Each finger of a robot hand is closed by a braided line 0.4 mm thick, and this piece winds it. It sits on a micro servo with a 21-tooth spline, 4.8 mm across and standing 3 mm above its collar, with an M2 thread in the end. The servo turns 270° and stalls at 0.15 N m.

A full fist takes in up to 21.2 mm of line, which leaves at up to about 17° from square. Three of these servos stand side by side at a pitch of 12.5 mm. The line's end must be easy to fix and re-tension with the hand assembled. With ten in each robot, we need 200 a year.

The drum's size follows from the travel. At 9 mm, with half the line's thickness added, it winds on a radius of 4.7 mm, and 21.2 mm of line takes 258° of the 270° available. At stall the line pulls 0.15 / 0.0047 = 32 N.

Because the line leaves at a slant, the rims stand 1.6 mm above the drum, at 12.2 mm. That still leaves 0.3 mm between neighbours.

It is turned from acetal bar, which is slippery for the line. The spline presses into a plain 4.7 mm bore, 2.5 mm deep, so no teeth need cutting; as the spline is plastic too, its grip at stall is to be tested. A 1 mm hole beside the bore brings the line up to the top, where the centre screw clamps it: loosen that screw, pull, tighten.

The model, in CadQuery:

```python
"""Spool."""

import cadquery as cq

M2_FREE = 2.4
MICRO_SPLINE = 4.8
SPOOL_D, SPOOL_RIM, SPOOL_GRIP, SPOOL_L = 9, 12.2, 2.5, 3.7  # the rims stand well over the tendon, which leaves at a slant
SPOOL_TIE, SPOOL_TIE_R = 1, SPOOL_D / 2 - 0.4  # the tendon comes up through this hole and is clamped under the screw

SPOOL_GROOVE = (1.2, 2.7)

groove = (
    cq.Workplane("XY")
    .workplane(offset=SPOOL_GROOVE[0])
    .circle(SPOOL_RIM)
    .circle(SPOOL_D / 2)
    .extrude(SPOOL_GROOVE[1] - SPOOL_GROOVE[0])
)

spool = (
    cq.Workplane("XY")
    .circle(SPOOL_RIM / 2)
    .extrude(SPOOL_L)
    .cut(groove)
    .copyWorkplane(cq.Workplane("XY"))
    .circle((MICRO_SPLINE - 0.1) / 2)
    .cutBlind(SPOOL_GRIP)  # presses on the servo's 21-tooth spline
    .copyWorkplane(cq.Workplane("XY", origin=(0, 0, SPOOL_L)))
    .pushPoints([(0, 0)])
    .hole(M2_FREE)
    .pushPoints([(SPOOL_TIE_R, 0)])
    .hole(SPOOL_TIE)
)

result = spool
```
